The cap closes the middle of a robot joint's output and carries the output's angle to a sensor chip at the rear. From the output face rearward, the flange has a recess of 15.2 × 3 mm with six M1.6 threads on an 11 mm circle, a 6.5 mm bore to 8.5 and a 5.4 mm bore to 17.5; a motor shaft with a 5.5 mm bore starts at 21.5 and turns at up to 3,030 rpm; a bearing of 5 mm bore in it, at 42 to 44.5, gives support; and a 4 × 2 mm disc magnet must end at 50.7, on the axis. Grease must stay inside, nothing may stand proud of the face, and the piece must draw out to the front for service; output speed is 180 deg/s and 1,500 are made a year.

Cap and shaft are one piece, so no joint between them can shift the magnet's angle. The seat in the flange still can: the cap goes back in any of six places, 60° apart, and the 0.2 mm play of its screws lets it turn 1° either way. So the output's zero must be set anew each time the cap has been out, before the arm runs again. 6061-T6 is non-magnetic and leaves the magnet's field alone. The slender shaft is turned a short length at a time next to the full bar, then the part is anodised clear.

The shaft is 4.98 mm across, so it slides into the 5 mm bearing and draws out again. It clears the flange by 0.21 mm and the fast motor shaft by 0.26 mm all round. A pocket 1.5 mm deep in its end holds the magnet, which is smaller than the shaft and passes the bearing with it.

The 6.48 mm stem centres the cap. Its groove takes a 5 × 1 mm O-ring in 0.75 mm of depth, a squeeze of 25%. It ends 0.5 mm short of the bore's floor, so the cap seats on its rim. Counterbores 1.7 mm deep sink the 1.6 mm screw heads. With its screws out, the cap still lies flush with 0.1 mm round it, the O-ring grips its stem, and a plain face would leave nothing to pull by. So it has a blind M2 thread 3 mm deep, drilled to 4 mm, on the axis of its front face, for a screw to pull it with.

The part in CadQuery (millimetres):

```python
"""Centre cap. In one piece with the shaft that carries the output's magnet back to the board."""

import cadquery as cq

BREAK = 0.2
LEAD = 0.3
PILOT_PLAY = 0.02
BOND_GAP = 0.04
CAP_SCREWS = (11, 6, 0)  # the cap fits six ways, with play: set the output's zero anew each time it has been out
CLEAR = {1.6: 1.8, 2: 2.2, 2.5: 2.7, 3: 3.2}
CAP_SCREW = (1.6, 4)
CAP_D, CAP_GAP, CAP_BORE_D, CAP_BORE_L = 15, 0.1, 3.2, 1.7
CAP_T = 3
STEM_D = 6.5
STEM_END_S = 8
STEM_GROOVE_S = 4.8
STEM_O_RING = (5, 1)
O_GROOVE_W = 1.4
PULLER_THREAD, PULLER_PITCH, PULLER_THREAD_L, PULLER_DRILL_L = 2, 0.4, 3, 4  # for a screw that draws the cap out
SMALL_BEARING = (5, 8, 2.5)
ENCODER_SHAFT_D = SMALL_BEARING[0] - PILOT_PLAY  # slides in its bearing
OUTPUT_MAGNET, OUTPUT_MAGNET_S, MAGNET_POCKET_L = (4, 2), 48.7, 1.5  # diameter, thickness
ENCODER_SHAFT_END_S = OUTPUT_MAGNET_S + MAGNET_POCKET_L


def outline(corners, origin=0):
    """Points (r, z) of a turned section from its corners (diameter, station, chamfer), measured from origin."""
    plain = [cq.Vector(c[0] / 2, c[1] - origin) for c in corners]
    points = []
    for k, (corner, p) in enumerate(zip(corners, plain)):
        ends = (plain[k - 1], plain[(k + 1) % len(plain)])
        points += [p + (q - p).normalized() * corner[2] for q in ends] if len(corner) > 2 else [p]
    return [(round(p.x, 4), round(p.y, 4)) for p in points]


CAP_SECTION = outline([
    (0, 0), (CAP_D, 0, CAP_GAP), (CAP_D, CAP_T, BREAK), (STEM_D - PILOT_PLAY, CAP_T),
    (STEM_D - PILOT_PLAY, STEM_GROOVE_S), (STEM_O_RING[0], STEM_GROOVE_S), (STEM_O_RING[0], STEM_GROOVE_S + O_GROOVE_W),
    (STEM_D - PILOT_PLAY, STEM_GROOVE_S + O_GROOVE_W), (STEM_D - PILOT_PLAY, STEM_END_S, LEAD), (ENCODER_SHAFT_D, STEM_END_S, LEAD),
    (ENCODER_SHAFT_D, ENCODER_SHAFT_END_S, BREAK),
    (OUTPUT_MAGNET[0] + BOND_GAP, ENCODER_SHAFT_END_S), (OUTPUT_MAGNET[0] + BOND_GAP, OUTPUT_MAGNET_S), (0, OUTPUT_MAGNET_S)])

cap = (
    cq.Workplane("XZ")
    .polyline(CAP_SECTION).close()
    .revolve(360, (0, 0, 0), (0, 1, 0))
    .faces("<Z").workplane(origin=(0, 0, 0))
    .polarArray(CAP_SCREWS[0] / 2, CAP_SCREWS[2], 360, CAP_SCREWS[1])
    .cboreHole(CLEAR[CAP_SCREW[0]], CAP_BORE_D, CAP_BORE_L)
    # The puller's blind thread, and the tap drill's hole beyond it
    .faces("<Z").workplane(origin=(0, 0, 0))
    .cboreHole(PULLER_THREAD - PULLER_PITCH, PULLER_THREAD, PULLER_THREAD_L, depth=PULLER_DRILL_L)
)

result = cap
```
